Design the floor of the scanner slot, which is also the lid of the robot's nose. Take the scanner's axis as the datum.

The nose's front sheet has its inner face 64.8 ahead, and turns into the sides with an inner radius of 18.8. The inner faces of the side panels are 198.8 from the centreline. At the back a wall stands on this floor: its front face is 88 wide and 46 behind the axis in the middle, then runs straight to the side panels, which it meets 191 behind.

The scanner's base, 66 in diameter, comes up through the floor from below and is taken out the same way; it stands on its own bracket. The slot is visible, wiped daily, and now and then leaned on by hand. We build 500 a year.

This is a flat sheet that closes the nose and ties four neighbours together, so it is the same weldable steel as a thin shell needs: 1.2 mm DC01, laser-cut without a bend, welded in and coated white with the rest.

Front and sides run right up to the neighbours' inner faces, with 18.8 mm corners in front, so the seams lie at the edges and can be ground flush. At the back the sheet doesn't stop at the wall but runs on to 8 mm behind its front face, measured straight back; square to the wall's slanting runs that is 5.8 mm. The wall then stands on full metal, and can be welded from behind, out of sight.

The scanner passes through a 70 mm hole. That is 2 mm of clearance all round: enough to lift it in from below on its bracket, which finds its own place, without its touching the shell. The ring stays open, so wiping should be done with a damp cloth.

The part in FreeCAD (millimetres):

```python
"""Nose top.

The front faces -y. The origin is on the robot's centreline, 214 behind the scanner's axis, and the sheet's underside is z = 0.
"""

import FreeCAD as App
import Part
from FreeCAD import Vector

SKIN = 1.2
HALF_W = 200
SLOT_END_Y = -23
WEDGE_X, WEDGE_Y = 44, -168  # the flat tip of the wall behind the lidar
WELD_LAND = 8  # floor and ceiling of the slot run on behind that wall
NOSE_Y, NOSE_R = -280, 20
LIDAR_Y = -214
LIDAR_BASE_D = 66


def outline(points):
    corners = [Vector(x, y, 0) for x, y in points]
    return Part.Face(Part.makePolygon(corners + corners[:1]))


def holes(shape, d, places, reach=10):
    """Holes through all that lies within reach of the plane."""
    return shape.cut([Part.makeCylinder(d / 2, 2 * reach, Vector(x, y, -reach)) for x, y in places])


SLOT_BACK = [(HALF_W - SKIN, SLOT_END_Y), (WEDGE_X, WEDGE_Y), (-WEDGE_X, WEDGE_Y), (SKIN - HALF_W, SLOT_END_Y)]


def slot_plan(front):
    return outline([(SKIN - HALF_W, front), (HALF_W - SKIN, front), *[(x, y + WELD_LAND) for x, y in SLOT_BACK]])


top = slot_plan(NOSE_Y + SKIN).extrude(Vector(0, 0, SKIN))
front_corners = [
    e for e in top.Edges
    if abs(e.Length - SKIN) < 1e-6 and abs(e.CenterOfMass.y - (NOSE_Y + SKIN)) < 1e-6
]
top = top.makeFillet(NOSE_R - SKIN, front_corners)
top = holes(top, LIDAR_BASE_D + 4, [(0, LIDAR_Y)])

result = top
Part.show(result)
```
